At the end of each branch a housing carries the motor and shelters its controller. Datum: motor axis, z = 0 on the branch tube's axis, x outward.

- Tube: 25 mm outside, ends at x = -40, with a 3.1 mm hole underneath at x = -46.5. Cooling air comes through it.
- Motor: a 75.4 mm rim lands at z = 16. Four M3 threads open downward at z = 9.5, on a 27 mm radius at 45°. A 66.5 mm skirt carries a 3 mm O-ring at z = 12.5, to be squeezed by a fifth.
- Controller: 65 mm round board, notched round the motor's screws, fixed at (0, ±27).
- Lamp lens: 40 x 13 mm oval, facing outward at z = -1.
- Nozzle, on half of them: two screws from below at (0, ±13).

Thrust 50 N, torque 1.25 N m. Some spray gets in. 24,000 a year.

One moulding replaces a clamp, a bracket and a box. PA6-GF30 keeps it light and stiff at the branch's end.

The cup is 76 mm across and 33 mm high, with a 2.2 mm floor. Its bore is 71.3 mm at the O-ring, a gap of 2.4 mm, which gives the squeeze; a lead-in at the rim keeps the ring from being cut. Four hollow pillars take the motor's screws from below, and posts carry the board and the nozzle's screws.

The neck holds 44 mm of tube. Moulding leaves draft in that seat, so it is drilled parallel afterwards. A slit and two M3 screws clamp it, and a third screw underneath enters the tube's hole, so the pod can't turn on the tube and tilt the rotor. At the tube's end the neck bends with 50 N x 40 mm = 2 N m, little more than 1 MPa.

Water leaves by two 2.5 mm drains. The lens has a stepped seat, with a notch in its lower edge.

The part in FreeCAD (millimetres):

```python
"""Pod. Cup for the speed controller, with a slit neck that clamps the branch tube."""

import math
import FreeCAD as App
import Part
from FreeCAD import Vector

DRAFT = 1
LEAD_IN = 0.5
DRILL_POINT = 118
M3_CLEAR = 3.4
ST_PILOT = 2.4
NUTS = {3: (5.5, 2.4, 4), 4: (7, 3.2, 5)}  # ISO 10511: across flats, steel, overall
NUT_BOSS_D = {3: 9.4, 4: 11.6}
NUT_PLAY = 0.2
NUT_SUNK = 2.5
BRANCH_D = 25
POST_D = 6.5
PILLAR_D, PILLAR_BORE, PILLAR_CAP = 9.6, 6.2, 2.5
POD_R, POD_TOP, POD_BOTTOM, POD_WALL, POD_EDGE_R = 38, 16, -17, 2.2, 3.5
NECK_R, NECK_END, NECK_STOP, NECK_WAY_R = 15.2, -84, -40, 10.5
NECK_SCREWS, NECK_LUG_H, NECK_SLIT, NECK_SLIT_TO = [(-77, 17.5), (-61, 17.5)], 7, 1.2, -53
KEY_X = -46.5
KEY_Z = -18.5
LENS = (40, 13)
LENS_Z = -1
LENS_STEP = 1.5
LENS_SEAT_R = POD_R - 1.6
BASE_SCREW_R, BASE_SEAT_Z = 27, 9.5
ESC_Z = -5.3
ESC_HOLES = [(0, -27), (0, 27)]
STEM_SCREWS = [(0, -13), (0, 13)]
DRAINS, DRAIN_D = [(-29, 0), (29, 0)], 2.5
POD_LEAD_IN = (0.7, 1.5)
LENS_RELIEF = (4, 0.8)  # a notch under the lens's seat takes the stub of its gate, and the glue fills it

X, Y, Z = Vector(1, 0, 0), Vector(0, 1, 0), Vector(0, 0, 1)
ORIGIN = Vector(0, 0, 0)


def slope(angle):
    return math.tan(math.radians(angle))


def both_hands(points):
    """An outline from its half on +y."""
    return [*points, *((p[0], -p[1], *p[2:]) for p in reversed(points) if p[1])]


def centred(w, h, *r):
    return [(-w / 2, -h / 2, *r), (w / 2, -h / 2, *r), (w / 2, h / 2, *r), (-w / 2, h / 2, *r)]


def outline(points, across=X, up=Y, origin=ORIGIN):
    """A face through points (x, y) or (x, y, corner radius), on the plane of two directions."""
    flat = [origin + across * p[0] + up * p[1] for p in points]
    corners = []
    for before, here, after, p in zip(flat[-1:] + flat, flat, flat[1:] + flat[:1], points):
        if len(p) > 2:
            a, b = (before - here).normalize(), (after - here).normalize()
            half = a.getAngle(b) / 2
            reach = p[2] / math.tan(half)
            middle = here + (a + b).normalize() * (p[2] / math.sin(half) - p[2])
            corners.append((here + a * reach, middle, here + b * reach))
        else:
            corners.append((here, None, here))
    edges = []
    for (start, middle, end), following in zip(corners, corners[1:] + corners[:1]):
        if middle is not None:
            edges.append(Part.Arc(start, middle, end).toShape())
        edges.append(Part.LineSegment(end, following[0]).toShape())
    return Part.Face(Part.Wire(edges))


def boss(d, z0, z1, draft=DRAFT):
    """Feature: a round boss or cored hole, d across at z0, with draft toward z1."""
    height = abs(z1 - z0)
    base, way = Vector(0, 0, z0), Vector(0, 0, 1 if z1 > z0 else -1)
    if draft:
        return Part.makeCone(d / 2, d / 2 - height * slope(draft), height, base, way)
    return Part.makeCylinder(d / 2, height, base, way)


def bore(d, z0, z1):
    return boss(d, z0, z1, 0)


def about_z(points):
    """Feature: the profile (r, z) revolved about Z."""
    return outline(points, X, Z).revolve(ORIGIN, Z, 360)


def about_x(points):
    """Feature: the profile (x, r) revolved about X."""
    return outline(points).revolve(ORIGIN, X, 360)


def copies(shape, points):
    """The shape at each of the points (x, y)."""
    return [shape.translated(Vector(x, y, 0)) for x, y in points]


def corners(radius):
    return [(radius * math.cos(math.radians(a)), radius * math.sin(math.radians(a))) for a in range(45, 360, 90)]


def hexagon(flats, z):
    r = flats / math.sqrt(3)
    points = [Vector(r * math.cos(math.radians(a)), r * math.sin(math.radians(a)), z) for a in range(0, 360, 60)]
    return Part.makePolygon(points + points[:1])


def nut_pocket(d, seat, mouth, play=NUT_PLAY, draft=DRAFT):
    """Feature: a pocket that keeps a nut from turning, and also takes a cap screw's head."""
    flats = NUTS[d][0] + play
    return Part.makeLoft([hexagon(flats, seat), hexagon(flats + 2 * abs(mouth - seat) * slope(draft), mouth)], True, True)


POD_FLOOR = POD_BOTTOM + POD_WALL
POD_BORE_R = POD_R - POD_TOP * slope(DRAFT) - POD_WALL + 0.2  # at the rim


def neck_way(drilled):
    """The bore of a pod's neck: the branch tube's seat, moulded with draft and then drilled, and the way for air and lead."""
    r, point = BRANCH_D / 2, slope(90 - DRILL_POINT / 2)
    mouth, foot = (r, r) if drilled else (r - 0.2, r - 0.7)
    return [(NECK_END - 1, 0), (NECK_END - 1, r + 1 + LEAD_IN), (NECK_END + LEAD_IN + r - mouth, mouth), (NECK_STOP + (r - foot) * point, foot), (NECK_STOP + (r - NECK_WAY_R) * point, NECK_WAY_R),
            (-POD_R + 5, NECK_WAY_R - 0.1), (-POD_R + 5, 0)]


def lamp_prism(inset, r0, r1):
    """Feature: the lens's oval, smaller by inset, from a radius of the pod out to r1."""
    w, h = LENS[0] / 2 - inset, LENS[1] / 2 - inset
    a, b = Vector(0, h - w, LENS_Z - h), Vector(0, w - h, LENS_Z - h)
    c, d = Vector(0, w - h, LENS_Z + h), Vector(0, h - w, LENS_Z + h)
    oval = Part.Wire([
        Part.LineSegment(a, b).toShape(),
        Part.Arc(b, Vector(0, w, LENS_Z), c).toShape(),
        Part.LineSegment(c, d).toShape(),
        Part.Arc(d, Vector(0, -w, LENS_Z), a).toShape(),
    ])
    return Part.Face(oval).extrude(X * r1).cut(bore(2 * r0, POD_BOTTOM, POD_TOP))


def lens_relief(reach):
    """Feature: the notch in the lower edge of the lens's seat, out to a radius."""
    width, depth = LENS_RELIEF
    notch = outline(centred(width, 2 * depth, 0.5), Y, Z, Vector(0, 0, LENS_Z - LENS[1] / 2)).extrude(X * reach)
    return notch.cut(bore(2 * LENS_SEAT_R, POD_BOTTOM, POD_TOP))


drilled = True

lean, lug_y, (lead_w, lead_h) = slope(DRAFT), NECK_SCREWS[0][1], POD_LEAD_IN

pod = about_z([(0, POD_BOTTOM), (POD_R + POD_BOTTOM * lean, POD_BOTTOM, POD_EDGE_R), (POD_R, 0), (POD_R - POD_TOP * lean, POD_TOP), (0, POD_TOP)])
pod = pod.fuse(about_x([(NECK_END, 0), (NECK_END, BRANCH_D / 2), (NECK_END + 0.6, NECK_R), (-POD_R + 10, NECK_R), (-POD_R + 10, 0)]))
gussets = outline(both_hands([(NECK_SLIT_TO + 2, NECK_R - 1), (-POD_R / 2 - 3, POD_R - 7.5)]), origin=Vector(0, 0, -1.5)).extrude(Z * 3)
pod = pod.fuse(gussets)
pod = pod.fuse(Part.makeBox(NECK_SCREWS[1][0] - NECK_SCREWS[0][0], lug_y + 3 - (NECK_R - 2), 5.6, Vector(NECK_SCREWS[0][0], NECK_R - 2, -2.8)))
for top in (-NECK_LUG_H - NUT_SUNK, NECK_LUG_H):
    pod = pod.fuse(copies(boss(NUT_BOSS_D[3], 0, top), NECK_SCREWS))
pod = pod.fuse(copies(boss(POST_D + 0.5, -NECK_WAY_R, KEY_Z), [(KEY_X, 0)])).removeSplitter()
pod = pod.cut(copies(boss(ST_PILOT + 0.1, KEY_Z, -NECK_WAY_R, 0.6), [(KEY_X, 0)]))

pod = pod.cut(about_z([(0, POD_FLOOR), (POD_BORE_R - (POD_TOP - POD_FLOOR) * lean, POD_FLOOR, POD_EDGE_R - POD_WALL), (POD_BORE_R - lead_h * lean, POD_TOP - lead_h), (POD_BORE_R + lead_w, POD_TOP), (0, POD_TOP)]))
pod = pod.cut(about_x(neck_way(drilled)))
pod = pod.cut(Part.makeBox(NECK_SLIT_TO - (NECK_END - 1), lug_y + NUT_BOSS_D[3], NECK_SLIT, Vector(NECK_END - 1, 0, -NECK_SLIT / 2)))
pod = pod.cut(copies(bore(M3_CLEAR, -NECK_LUG_H, NECK_LUG_H), NECK_SCREWS))
pod = pod.cut(copies(nut_pocket(3, -NECK_LUG_H, -NECK_LUG_H - NUT_SUNK), NECK_SCREWS))
pod = pod.cut(copies(bore(DRAIN_D, POD_BOTTOM, POD_FLOOR), DRAINS))

# hollow pillars for the motor's screws
pillars = corners(BASE_SCREW_R)
pod = pod.fuse(copies(boss(PILLAR_D, BASE_SEAT_Z, POD_FLOOR, -0.6), pillars)).removeSplitter()
pod = pod.cut(copies(boss(PILLAR_BORE, BASE_SEAT_Z - PILLAR_CAP, POD_BOTTOM, -0.6), pillars))
pod = pod.cut(copies(bore(M3_CLEAR, BASE_SEAT_Z, BASE_SEAT_Z - PILLAR_CAP), pillars))

pod = pod.fuse(copies(boss(POST_D, POD_FLOOR, ESC_Z), ESC_HOLES)).removeSplitter()
pod = pod.cut(copies(bore(ST_PILOT, ESC_Z, POD_FLOOR + 1), ESC_HOLES))
pod = pod.fuse(copies(boss(POST_D, POD_FLOOR, ESC_Z - 1.5), STEM_SCREWS)).removeSplitter()
pod = pod.cut(copies(bore(ST_PILOT, POD_BOTTOM, ESC_Z - 2.6), STEM_SCREWS))

pod = pod.cut(lamp_prism(LENS_STEP, POD_R - 4, POD_R + 1))
pod = pod.cut(lamp_prism(0, LENS_SEAT_R, POD_R + 1))
pod = pod.cut(lens_relief(POD_R + 1))

result = pod.removeSplitter()
Part.show(result)
```
